Please design the removable front of a round instrument housing, through which a display is read. z = 0 is the housing's rim, z running outward.

- Housing: rim 78.1 across. Inside it a 72.5 mm seal seat 4 deep, then M72 x 1.5 thread to a depth of 14. O-ring 69 x 2.
- Lock: an M5 screw head, 8.5 across and 43.3 from the axis, is backed out against the cover's rim.
- Window: toughened glass 60 x 6 with an O-ring 52 x 2 in front. Behind it come a rubber ring, 0.8 when squeezed, and a threaded ring M64 x 1, 6.5 thick.
- Display: screw heads reach z = 6 at 29.3 from the axis. A 32 x 23 field must be visible.

It is hosed down (IP65), knocked, and opened by hand or with a bar across it. Air -10 to 50 °C. 3,000 a year.

At this volume an A380 die casting pays: turned on threads and seats, powder coated outside.

The skirt is 13.5 long. Its O-ring groove, 69.3 at the floor, leaves 1.6 mm for the 2 mm cord. The thread behind engages for over five turns until the shoulder seats. The rim is 80.6 across, enough for the lock screw's head to bear on.

The glass goes in from behind against a seat at z = 20.5, so no knock can push it inward past its ring and no pull can take it out in front. Its O-ring lies in a 1.6 mm rebate. The M64 thread ends in a relief, so the ring can run up to the glass. That leaves the ring's back at z = 7.2, clear of the display's screws.

The opening is 47 mm, with a raised lip round it. Six grips, 5 high with 9 mm gaps, take a hand or a bar.

The part in FreeCAD (millimetres):

```python
"""Front cover."""

import FreeCAD as App
import Part
from FreeCAD import Vector
from math import asin, cos, degrees, radians, sin, tan

DRAFT, CORE_DRAFT = 1, 1.5
CORD = 2
COVER_THREAD = 72
COVER_R = 40.3
CROWN_R = 35.5
GRIP_R = (29.5, 35)
GRIP_H = 5
GRIP_GAP = 9
GRIPS = 6
FRONT_COVER = (11, 19, 25)  # ends of rim and bevel, and the face
WINDOW_D, LIP_D, LIP_H, FACE_T = 47, 56, 2.5, 4.5
SKIRT_L, SKIRT_BORE, GROOVE_D, GROOVE_W = 13.5, 64.5, 69.3, 3.2
GLASS_T = 6
GLASS_SEAT = FRONT_COVER[2] - FACE_T
WINDOW_RING = 52
POCKET_D = 60.4
POCKET_L = 3
REBATE_L = 1.6
RETAINER_THREAD = 64
RETAINER_RUN = 5.5


def slope(angle):
    return tan(radians(angle))


def polar(radius, angle, z=0):
    return Vector(radius * cos(radians(angle)), radius * sin(radians(angle)), z)


def turned(*points):
    """A half section (radius, z), revolved about z."""
    outline = [Vector(r, 0, z) for r, z in points]
    face = Part.Face(Part.makePolygon(outline + outline[:1]))
    return face.revolve(Vector(0, 0, 0), Vector(0, 0, 1), 360)


def grip_outline(z, inset):
    """Outline of the grip on the x axis, drawn in by inset."""
    corner = 1.5
    half = 180 / GRIPS
    inner, outer = GRIP_R[0] + corner, GRIP_R[1] - corner
    # directions of the corner centres, seen from the cover's axis
    a = half - degrees(asin((GRIP_GAP / 2 + corner) / outer))
    b = half - degrees(asin((GRIP_GAP / 2 + corner) / inner))
    corners = []
    for radius, angle, start, end in (
        (outer, a, a, 90 + half),
        (inner, b, 90 + half, 180 + b),
        (inner, -b, 180 - b, 270 - half),
        (outer, -a, 270 - half, 360 - a),
    ):
        centre = polar(radius, angle, z)
        corners.append(Part.Arc(*[centre + polar(corner - inset, t) for t in (start, (start + end) / 2, end)]))
    c1, c2, c3, c4 = corners
    edges = (
        c1,
        Part.LineSegment(c1.EndPoint, c2.StartPoint),
        c2,
        Part.Arc(c2.EndPoint, Vector(GRIP_R[0] + inset, 0, z), c3.StartPoint),
        c3,
        Part.LineSegment(c3.EndPoint, c4.StartPoint),
        c4,
        Part.Arc(c4.EndPoint, Vector(GRIP_R[1] - inset, 0, z), c1.StartPoint),
    )
    return Part.Wire([edge.toShape() for edge in edges])


def cover_outside(heights):
    """Rim, bevel and six grips, between which a bar fits."""
    rim, bevel, face = heights
    body = turned((0, 0), (COVER_R, 0), (COVER_R - rim * slope(DRAFT), rim), (CROWN_R + (face - bevel) * slope(CORE_DRAFT), bevel), (CROWN_R, face), (0, face))
    top = face + GRIP_H
    grip = Part.makeLoft([grip_outline(face, 0), grip_outline(top, GRIP_H * slope(5))], True, True)
    grip = grip.makeFillet(0.8, [e for e in grip.Edges if e.BoundBox.ZMin > top - 0.01])
    grips = [grip.rotated(Vector(0, 0, 0), Vector(0, 0, 1), (i + 0.5) * 360 / GRIPS) for i in range(GRIPS)]
    return body.multiFuse(grips)


def cover_skirt():
    """Thread and O-ring groove below the shoulder."""
    r = COVER_THREAD / 2
    return turned((0, 0), (0, -SKIRT_L), (r - 1, -SKIRT_L), (r, 1 - SKIRT_L), (r, -GROOVE_W), (GROOVE_D / 2, -GROOVE_W), (GROOVE_D / 2, 0))


def window_lip():
    face = FRONT_COVER[2]
    return turned((0, face), (LIP_D / 2, face), (LIP_D / 2 - 0.3, face + LIP_H - 1), (LIP_D / 2 - 1.3, face + LIP_H), (0, face + LIP_H))


def window_opening():
    top = FRONT_COVER[2] + LIP_H
    return turned((0, GLASS_SEAT - 1), (WINDOW_D / 2 - 0.4, GLASS_SEAT - 1), (WINDOW_D / 2, top - 1), (WINDOW_D / 2 + 1, top), (0, top))


POCKET_Z, RELIEF_Z = GLASS_SEAT - POCKET_L, GLASS_SEAT - GLASS_T + 0.5

cover = (
    cover_outside(FRONT_COVER)
    .fuse(window_lip())
    .fuse(cover_skirt())
    .cut(window_opening())
)
for d, z0, z1 in ((SKIRT_BORE, -SKIRT_L, RETAINER_RUN), (RETAINER_THREAD, RETAINER_RUN, RELIEF_Z), (SKIRT_BORE, RELIEF_Z, POCKET_Z),
                  (POCKET_D, POCKET_Z, GLASS_SEAT), (WINDOW_RING + 2 * CORD, GLASS_SEAT, GLASS_SEAT + REBATE_L)):
    cover = cover.cut(Part.makeCylinder(d / 2, z1 - z0, Vector(0, 0, z0)))

result = cover.removeSplitter()
Part.show(result)
```
